Four toothed belts in each robot are tensioned by something that rolls on their smooth backs. Design that rolling part, to go on a 6902 ball bearing (15 × 28 × 7 mm); we need 1,200 a year.

Measure from the bearing's middle plane, which is also the belt's. The belt is 9 mm wide, runs at up to 0.13 m/s and presses with about 150 N. The smallest pulley in the drive has a pitch diameter of 30 mm, and the belt should not bend more sharply than that.

The bearing sits on an eccentric. Walls leave a radius of 16.5 mm round its axis. The link's floor is 6.2 mm below the middle plane, and a spanner needs everything from 6 mm above it. Under the bearing a boss rises from the floor to 4.5 mm below that plane, and reaches 13 mm from the axis. The bearing's inner ring, 19.2 mm across, must stay free. The inside of the arm is closed and dry, and nobody should need to open it to put a roller back on its bearing.

A plain ring pressed on the bearing's outer ring is enough, turned from 6061 bar. Its rim and bearing seat are cut in one set-up, so they run true to each other, and then it is parted off.

The outside is 32 mm, above the 30 mm of the smallest pulley and 0.5 mm clear of the walls. It is 11 mm wide, which gives the belt 1 mm to wander on each side and stays 0.7 mm off the floor and 0.5 mm under the spanner.

The seat is 27.98 mm for a press fit on the 28 mm bearing, with a lead-in at the open end. The wall there is 2 mm. At the other end a lip with a 26 mm bore stops the bearing at the right depth, so the belt runs over its middle. The lip touches only the outer ring. It faces the spanner, because the open end clears the boss by 1 mm and the lip would rub on it.

The part in CadQuery (millimetres):

```python
"""Idler roller. Pressed on a 6902 bearing up to its lip; wider than the belt, and larger than the smallest pulley.
z = 0 is the bearing's lower face, 3.5 below its middle plane; the lip is at the top, away from the link's floor."""

import math
import cadquery as cq

LEAD_IN = 0.5
PRESS = -0.02
IDLER_D = 28
IDLER_H = 7
ROLLER_D, ROLLER_H, ROLLER_LIP = 32, 11, 26


def chamfered(profile):
    """A turned profile of (r, z); a third number breaks that corner."""
    points = []
    for k, p in enumerate(profile):
        if len(p) == 2:
            points.append(p)
        else:
            for q in (profile[k - 1], profile[(k + 1) % len(profile)]):
                f = p[2] / math.dist(p[:2], q[:2])
                points.append((p[0] + f * (q[0] - p[0]), p[1] + f * (q[1] - p[1])))
    return points


ROLLER_LOW, ROLLER_TOP = (IDLER_H - ROLLER_H) / 2, (IDLER_H + ROLLER_H) / 2
ROLLER_PROFILE = [
    ((IDLER_D + PRESS) / 2, ROLLER_LOW, LEAD_IN),
    (ROLLER_D / 2, ROLLER_LOW, 0.3),
    (ROLLER_D / 2, ROLLER_TOP, 0.3),
    (ROLLER_LIP / 2, ROLLER_TOP, 0.3),
    (ROLLER_LIP / 2, IDLER_H),
    ((IDLER_D + PRESS) / 2, IDLER_H),
]

result = (
    cq.Workplane("XZ")
    .polyline(chamfered(ROLLER_PROFILE))
    .close()
    .revolve(360, (0, 0), (0, 1))
)
```
